The trip contact of a motor starter's overload relay is wired through two terminals on the front of its case, each taking control cables of 0.75 to 2.5 mm² under an M4 screw, at 220 V and about 0.1 A. Taking the M4 axis and the top of two ledges under the terminal's side edges as datum, the 2.5 mm case wall begins 4.8 mm behind; its slot is 8.3 mm wide and 2.8 mm high, with a 5.8 mm wide recess 1.7 mm deep below, and a 3.2 mm hole passes through the wall 11.5 mm up. The terminal goes in from inside the case and must offer a flat face 8.8 mm behind the axis, centred 6 mm up, for either a 4 mm silver tip or a 6 mm wide contact leaf; 100,000 a year are required.

Cable outside, contact inside: an L of 1.5 mm brass does both, with its pad through the slot and its leg flat against the inner side of the wall. It comes tapped from a progressive die and is tinned, with the contact's seat left bare.

The strip is 8 mm wide, so the 8.3 mm slot keeps it from turning as the cable screw is tightened. A collar drawn downward gives the M4 thread 3 mm, about four turns. At 5.5 mm across and 1.5 mm deep, it passes through the recess when the terminal is pushed out from inside.

The leg rises 15 mm. The bend ends 2.7 mm up, so the contact at 6 mm has flat metal under it. An M3 hole at 11.5 mm takes a screw from the front; 1.5 mm of thread, three turns, is enough there, because the screw only keeps the leg on the wall. Current turns off to the contact below it.

The same shape carries the fixed tip or the leaf, so one die serves both places.

The part in build123d (millimetres):

```python
"""Control terminal."""

from build123d import *

DRAFT = 1
CUT = Mode.SUBTRACT
PLATE_W = 8
PLATE_T = 1.5
FRONT = -20.5
WALL = 2.5
INNER = FRONT + WALL
CONTROL_Y = -25.3
CONTROL_SCREW_UP = 11.5


def pm(half, middle=0):
    return middle - half, middle + half


def drafted(outline, span, axis="z", mode=Mode.ADD, draft=DRAFT):
    """Extrudes an outline along an axis from span[0] to span[1], narrowing by the draft."""
    plane, way = {"x": (Plane.YZ, 1), "y": (Plane.XZ, -1), "z": (Plane.XY, 1)}[axis]
    start, end = (way * s for s in span)
    face = outline.faces()[0]
    solid = Solid.extrude_taper(face, (0, 0, abs(end - start)), draft) if draft else Solid.extrude(face, (0, 0, abs(end - start)))
    return add(plane * Pos(0, 0, start) * (solid if end > start else solid.mirror(Plane.XY)), mode=mode)


def boss(at, d, span, axis="z", mode=Mode.ADD, draft=DRAFT):
    with BuildSketch() as outline:
        with Locations(at):
            Circle(d / 2)
    return drafted(outline.sketch, span, axis, mode, draft)


def bore(at, d, span, axis="z"):
    return boss(at, d, span, axis, CUT, draft=0)


def bent(middle, t, r, span, axis="x"):
    """A strip of thickness t along a middle line, with bends of inside radius r."""
    with BuildSketch() as section:
        with BuildLine():
            FilletPolyline(*middle, radius=r + t / 2)
        trace(line_width=t)
    return drafted(section.sketch, span, axis, draft=0)


def collar(at, faces=(PLATE_T, 0), d=4, axis="z", rise=1):
    """A tapped collar, drawn from a plate's first face to `rise` thicknesses beyond its second."""
    first, second = faces
    rim = second + rise * (second - first)
    boss(at, d + abs(second - first), (second, rim), axis, draft=0)
    bore(at, d, (first, rim), axis)


leg = INNER + PLATE_T / 2 - CONTROL_Y
with BuildPart() as terminal:
    bent([(-4.2, PLATE_T / 2), (leg, PLATE_T / 2), (leg, CONTROL_SCREW_UP + 3.5)], PLATE_T, 1.2, pm(PLATE_W / 2))
    collar((0, 0))
    bore((0, CONTROL_SCREW_UP), 3, pm(PLATE_T, leg), "y")  # tapped M3

result = terminal.part
```
